We need the front and both sides of a robot's column, 60 a year. It stands on a steel base plate and ends 1,110 mm higher under a head whose outline is 295 mm wide and 220 mm deep, with which it must lie flush. A separate back plate closes the fourth side, and the column must be airtight, because it is kept at 20 mbar over the spray booth around it. The shoulder drive on the head twists the column sideways with 617 N m at peak, and with 1,150 if the arm hits its end stop. Any tilt shows at a gun 1,238 mm away.

One sheet folded twice gives front and sides without a seam at the two visible corners, and leaves the back open for a flat plate. Laser cutting and a brake need no tools of their own for 60 columns a year.

Strength asks for very little. As a closed 295 × 220 mm box of 3 mm S235, the column has a section modulus of about 273,000 mm³, so 1,150 N m gives 4.2 MPa. At 617 N m its top tilts by 0.00008 rad, or 0.1 mm at the gun.

The flat front matters more. Over 289 mm of inside width, 20 mbar bulges a 3 mm sheet by about 0.12 mm, as the folded corners turn a little with it; a 1 mm sheet bends 27 times as easily, and its bulge would show. The bends have an inside radius of 4 mm. The cut edges are broken by 0.3 mm.

The model, in build123d:

```python
"""Column shell."""

from functools import cache
from build123d import *

SHEET_BREAK = 0.3
PLATE_T = 15
PLATE_Z = 115
COLUMN_W, COLUMN_D, SEAM_Z = 295, 220, 1240
SHEET = 3
BEND_R = 4
COLUMN_Z = PLATE_Z + PLATE_T
COLUMN_H = SEAM_Z - COLUMN_Z
INSIDE_W = COLUMN_W - 2 * SHEET


def break_edges(thickness):
    """Chamfers both sides of every cut through a sheet."""
    cuts = [face for face in faces() if 2 * face.area < thickness * sum(edge.length for edge in face.edges())]
    chamfer([edge for face in cuts for edge in face.edges() if edge.length > thickness + SHEET_BREAK], SHEET_BREAK)


def channel_sketch():
    """Front and sides of the column, folded from one sheet."""
    with BuildSketch() as channel:
        with Locations((0, COLUMN_D / 2)):
            RectangleRounded(COLUMN_W, 2 * COLUMN_D, BEND_R + SHEET)
            RectangleRounded(INSIDE_W, 2 * COLUMN_D - 2 * SHEET, BEND_R, mode=Mode.SUBTRACT)
        Rectangle(COLUMN_W + 2, COLUMN_D, mode=Mode.INTERSECT)
    return channel.sketch


@cache
def make_column_shell():
    with BuildPart() as shell:
        extrude(channel_sketch(), COLUMN_H)
        break_edges(SHEET)
    return shell.part


result = make_column_shell()
```
